At the starboard bow of a litter boat, a 4.76 side plate needs local stiffening where a collecting arm is bolted on, and the conveyor's tail axle needs a guide. Take the axle's centre as datum, x aft and z up. The axle is 19.05 thick. It shifts 12 forward along a line that climbs aft at 36 degrees, set by an M6 screw from the front, and it must go in and out from below with its roller assembled. Three M8 countersunk screws pass outward to the arm's 31.75 wide post at x -79, z -8, 32 and 72. The plate's front edge is at x -94. A square cross bar begins 224 up the slope, between 12 and 44 above the axle's line. The belt's edge runs 18.2 from the plate. The arm's post brings up to 60 N m about the vertical. The place is under water at times. 60 a year.

Stiffness where the arm pulls, and room beside the belt, settle the thickness: 12.7 mm leaves 5.5 mm to the belt's edge. The 60 N m prises the post off its 31.75 mm face, so the three screws share 60/0.016 = 3.8 kN. Their heads sink into 90 degree countersinks on the inboard face, clear of the belt. The piece is laser-cut from 5052, which welds to the side plate, and it reaches back to the cross bar so that the arm's load goes on into the frame. The guide is a slot 19.65 wide along the 36 degree line. Its mouth opens downward 52 mm up the slope from the axle's working place, so the axle can't drop out in use. Ahead of the slot 20 mm of metal remains, and a 7 mm hole is drilled through it from the edge for the take-up screw.

The model, in CadQuery:

```python
"""Starboard doubler.

x runs aft and y up, with the tail axle's centre at (58, 133); z runs inboard from the face on the side plate.
"""

import math
import cadquery as cq

BLOCK = 12.7
NUT_FLANGE = 1.5
TAIL_X, TAIL_Z, SLOPE = 58, 133, 36
BELT_THICK = 13
BELT_PITCH = 40
BELT_TEETH = 10
BELT_R = BELT_PITCH / (2 * math.sin(math.pi / BELT_TEETH))
BELT_IN = BELT_R - BELT_THICK / 2
TUBE = 31.75
AXLE_D = 19.05
GUIDE_END = 42
GUIDE_SLOT = 22
GUIDE_ENTRY = 52
BAR_PLACES = (240, 680, 1120)
WEAR_TOP = BELT_IN - 0.3
BAR_TOP = WEAR_TOP - BLOCK - NUT_FLANGE
ALONG = (math.cos(math.radians(SLOPE)), math.sin(math.radians(SLOPE)))
POST_X = -21
POST_BOLTS = (125, 165, 205)
NOSE, NOSE_FOOT, NOSE_TOP = -36, 108, 222


def by_belt(s, n, radius=0):
    """A corner in side view, at s along the belt and n above its centre line."""
    return TAIL_X + s * ALONG[0] - n * ALONG[1], TAIL_Z + s * ALONG[1] + n * ALONG[0], radius


TAKE_UP_HOLE = cq.Plane(
    origin=(*by_belt(-GUIDE_END, 0)[:2], BLOCK / 2),
    xDir=(0, 0, 1),
    normal=(-ALONG[0], -ALONG[1], 0),
)

bar, slot = BAR_PLACES[0] - TUBE / 2, AXLE_D / 2 + 0.3
guide = [
    by_belt(GUIDE_ENTRY - slot, -26, 2),
    by_belt(GUIDE_ENTRY - slot, -slot, 2),
    by_belt(-GUIDE_SLOT, -slot, 5),
    by_belt(-GUIDE_SLOT, slot, 5),
    by_belt(GUIDE_ENTRY + slot, slot, 5),
    by_belt(GUIDE_ENTRY + slot, -26, 2),
]
corners = [
    (NOSE, NOSE_FOOT, 4),
    (-5, NOSE_FOOT, 10),
    by_belt(-GUIDE_END, 14, 3),
    by_belt(-GUIDE_END, -26, 5),
    *guide,
    by_belt(90, -26, 20),
    by_belt(bar, BAR_TOP - TUBE),
    by_belt(bar, BAR_TOP),
    (1, NOSE_TOP, 10),
    (NOSE, NOSE_TOP, 4),
]

piece = cq.Workplane("XY").polyline([(x, y) for x, y, _ in corners]).close().extrude(BLOCK)
for x, y, radius in corners:
    if radius:
        piece = piece.edges(cq.selectors.NearestToPointSelector((x, y, BLOCK / 2))).fillet(radius)

piece = (
    piece.faces(">Z")
    .workplane(origin=(0, 0, BLOCK))
    .pushPoints([(POST_X, z) for z in POST_BOLTS])
    .cskHole(9, 18, 90)  # ISO 10642 M8, clear of the belt's edge
)
piece = piece.cut(cq.Workplane(TAKE_UP_HOLE).circle(3.5).extrude(-(GUIDE_END - GUIDE_SLOT + 5)))

result = piece
```
